- Carries a robot's head on its neck. The head nods ±20° about a servo, whose two horns this part holds still.
- Datum: centre of the neck tube's top face; x along the nodding axis.
- Neck tube: 38 across, bore 20 for cables, four M3 threads on a circle of 29.
- Nodding axis: 50 above the datum.
- Servo: 52 over its two horns. Each horn has four M3 threads on a circle of 19. The case is 34 wide and reaches 16 below the axis.
- A neck cover is screwed down with two M3 screws at y = ±28.
- Load: servo stall torque of 9 Nm, head of about 2 kg.
- Two cables leave the tube and turn up beside the servo.
- Indoors, 20 a year.

A U of folded sheet does this in one piece with two bends. I use 5052-H32, which folds without cracking, 3.04 thick and cut by laser.

The cheeks stand 52 apart inside and hold the servo by its two horns. Each is 40 wide and rounded at the top. If one cheek takes the whole stall torque, it sees 6 × 9,000 / (3.04 × 40²) = 11 MPa. Width does the work here, since the torque acts in the cheek's plane.

The base is the weak spot. Between the cheek and the neck tube the same torque twists a flat strip of 40 × 3.04: 9,000 / (0.31 × 40 × 3.04²) = 79 MPa in shear, and 5052-H32 can yield from about 92. This sets the width: 30 would be ample for the cheeks, but the strip would then see 105 MPa, and a stall could leave the fork bent.

The base has four holes of 3.4 for the neck tube and a cable hole of 18. When the head nods, the servo's lower corner sweeps a radius of 23. With the axis at 50, about 24 is left above the base for the cables to turn.

Two wings carry the base out to y = ±34, with M3 threads at ±28 for the cover. They are 36 wide, so their edges end about 5 short of the bends and don't distort in folding.

The model, in FreeCAD:

```python
"""Neck fork. Built with the tilt axis along x."""

import math
import FreeCAD as App
import Part
from FreeCAD import Vector

CLEARANCE = {2.5: 2.9, 3: 3.4, 3.5: 3.9, 4: 4.5, 5: 5.5, 6: 6.6, 8: 9}
TILT_Z = 1150
NECK = dict(bore=20, top=1100, screws=29)
SERVO = dict(height=44, horn_thick=4, circle=19)
FORK = dict(thick=3.04, width=40, wing=34, wing_width=36, screw=28)


def circle_of(d, count, start=0):
    return [(d / 2 * math.cos(a), d / 2 * math.sin(a)) for a in (math.radians(start + 360 * k / count) for k in range(count))]


def block(length, width, bottom, top):
    """A box centred on the z axis."""
    return Part.makeBox(length, width, top - bottom, Vector(-length / 2, -width / 2, bottom))


def round_bends(box, radius):
    """Rounds the two bottom edges along y."""
    bottom = box.BoundBox.ZMin
    return box.makeFillet(radius, [e for e in box.Edges if e.BoundBox.YLength > 1 and e.CenterOfMass.z < bottom + 0.01])


def drill(frame, spots, d, depth):
    """Holes into the face whose normal is the frame's z."""
    down = frame.Rotation.multVec(Vector(0, 0, -1))
    return [Part.makeCylinder(d / 2, depth, frame.multVec(Vector(x, y, 0)), down) for x, y in spots]


thick = FORK["thick"]
inside = SERVO["height"] + 2 * SERVO["horn_thick"]
top = TILT_Z - NECK["top"] + FORK["width"] / 2

# The bent strip
outer = round_bends(block(inside + 2 * thick, FORK["width"], 0, top), 2 * thick)
inner = round_bends(block(inside, FORK["width"] + 2, thick, top + 1), thick)
fork = outer.cut(inner)
fork = fork.makeFillet(10, [e for e in fork.Edges if e.BoundBox.XLength > 1 and e.CenterOfMass.z > top - 0.01])

# The wings
wings = block(FORK["wing_width"], 2 * FORK["wing"], 0, thick)
wings = wings.makeFillet(6, [e for e in wings.Edges if e.BoundBox.ZLength > 1])
fork = fork.fuse(wings).removeSplitter()

# The holes; the axis frame has its x along y, its y along z and its z along x
axis = App.Placement(Vector(40, 0, TILT_Z - NECK["top"]), App.Rotation(Vector(1, 1, 1), 120))
base = App.Placement(Vector(0, 0, thick), App.Rotation())
holes = drill(axis, circle_of(SERVO["circle"], 4, 45), CLEARANCE[3], 80)
holes += drill(base, circle_of(NECK["screws"], 4, 45), CLEARANCE[3], thick)
holes += drill(base, [(0, 0)], NECK["bore"] - 2, thick)
holes += drill(base, [(0, -FORK["screw"]), (0, FORK["screw"])], 3, thick)

result = fork.cut(holes)
Part.show(result)
```
